Holds a watch's folding clasp shut. The datum is the middle of its fixing place inside the clasp's cover, which is curved to a 42 mm radius, 23.3 mm wide inside, with flanges 4.2 mm deep.

- It must snap over a round steel knuckle, 1.35 mm in outside radius and 15.7 mm wide. The knuckle's centre lies 7.5 mm ahead of the datum and 3.4 mm below it when shut.
- The cover's front edge is 12 mm ahead. Nothing may show or scratch beyond the flanges.
- On opening, the cover turns about the clasp's fold pin, 21.5 mm behind the datum and 7.5 mm below it. Shut, notches in its flanges sit over the pin in the knuckle (the nose pin), with 0.12 mm of play fore and aft.
- Opening by hand: 5 to 20 N at the cover's front.
- With 50 N of pull on the bracelet, the cover's front is pried up with about 4.5 N and must stay down.
- Sweat, several openings a day, 20,000 a year.

A snap that works several times a day in 12 mm of length needs a thin, hard spring. I use full-hard stainless spring steel 301, 0.25 mm thick and 15 mm wide, blanked and bent. Strip of 0.3 mm would be 1.7 times as stiff and, with the hook set as below, would push the opening force past 20 N.

A flat pad 4 mm long is spot welded to the cover. From it a tongue drops away at 12° for 5.7 mm, and this is the part that flexes. A short leg then turns down in front of the knuckle and 10° past square, so that it hooks under. A lip, bent forward by 65°, rides over the knuckle on closing. All bends have a 1.2 mm inside radius, 4.8 times the thickness, which hard strip allows if they run across its rolling direction.

The free hook stands 0.2 mm further back and 0.2 mm lower than one that only touches the knuckle, so that it grips. As the cover turns, it has 0.35 mm of knuckle to pass. A hook of 0.2 mm strip that only touches has just 0.12 mm to pass: by estimate it opens at under 2 N, where 5 N is the least allowed, and it may let go under the full pull. The lip's 65° keeps it within the flanges, but only just: when free, its end is 0.05 mm inside their edge.

By estimate the catch opens at 6 to 15 N and sees about 500 MPa under the full pull, against a yield of about 965. Both are to be tested. The force is sensitive: a hook 0.2 mm out of place gives about 1 to 25 N.

CAD program (FreeCAD, mm):

```python
"""Catch. A spring hook, spot welded inside the cover. It rides over the knuckle and draws the cover onto the nose pin; a fingernail lifts it off."""

import FreeCAD as App
import Part
from FreeCAD import Vector
from math import copysign, cos, radians, sin

CLASP_T = 0.6
COVER_R = 42
NOSE_PIN = (-27, 2.7)
CLASP_PIN_D = 1.5
CATCH_W, CATCH_T, CATCH_BEND_R, CATCH_PAD, CATCH_AT = 15, 0.25, 1.2, 4, -16
CATCH_DROP, CATCH_WRAP, CATCH_LIP = 12, 10, 65  # the leg wraps past square, under the knuckle
CATCH_GRIP = 0.2  # the free hook stands this much further back and lower than one that only touches the knuckle
CATCH_SEAT = (COVER_R**2 - CATCH_PAD**2 / 4) ** 0.5  # the pad is a chord of the cover


def dial(r, angle):
    """The point at radius r, angle degrees clockwise from 12 o'clock."""
    return r * sin(radians(angle)), r * cos(radians(angle))


def left(heading):
    """The unit vector to the left of a heading in degrees."""
    return Vector(0, -sin(radians(heading)), cos(radians(heading)))


def bent_strip(start, heading, runs, t):
    """Section of a bent strip along its middle line. A run is a straight length, or a bend (degrees to the left, inside radius)."""
    here = start
    corner = here - left(heading) * (t / 2)
    edges = []
    back = [(-run[0], run[1]) if isinstance(run, tuple) else run for run in reversed(runs)]
    # out along the right side, across the end, and home along the other side
    for way in (runs, back):
        for run in way:
            if isinstance(run, tuple):
                angle, r = run
                arm = copysign(r + t / 2, angle)
                hub = here + left(heading) * arm
                middle, end = (hub - left(heading + angle * f) * (arm + t / 2) for f in (0.5, 1))
                edges.append(Part.Arc(corner, middle, end).toShape())
                heading += angle
                here = hub - left(heading) * arm
            else:
                here = here + left(heading - 90) * run
                end = here - left(heading) * (t / 2)
                edges.append(Part.LineSegment(corner, end).toShape())
            corner = end
        heading += 180
        end = here - left(heading) * (t / 2)
        edges.append(Part.LineSegment(corner, end).toShape())
        corner = end
    return Part.Face(Part.Wire(edges))


def under_cover(angle, depth):
    """(y, z) of a place in the clasp."""
    return dial(COVER_R - depth, angle)


def catch_runs():
    """The pad, the tongue that drops away from the cover, the leg that presses under the inner leaf's knuckle, and the lip that leads it on."""
    pin_y, pin_z = under_cover(NOSE_PIN[0] - CATCH_AT, NOSE_PIN[1])
    drop, wrap = radians(CATCH_DROP), radians(CATCH_WRAP)
    room = CLASP_PIN_D / 2 + CLASP_T - CATCH_BEND_R
    ahead = -pin_y - CATCH_GRIP - CATCH_PAD / 2 + room * cos(wrap)
    down = CATCH_SEAT - CATCH_T - CATCH_BEND_R - pin_z + CATCH_GRIP + room * sin(wrap)
    tongue = (ahead * cos(wrap) + down * sin(wrap)) / cos(drop - wrap)
    leg = (down - tongue * sin(drop)) / cos(wrap)
    return [CATCH_PAD, (CATCH_DROP, CATCH_BEND_R), tongue, (90 - CATCH_DROP + CATCH_WRAP, CATCH_BEND_R), leg, (-CATCH_LIP, CATCH_BEND_R)]


section = bent_strip(Vector(-CATCH_W / 2, CATCH_PAD / 2, -CATCH_T / 2), 180, catch_runs(), CATCH_T)
catch = section.extrude(Vector(CATCH_W, 0, 0))

result = catch
Part.show(result)
```
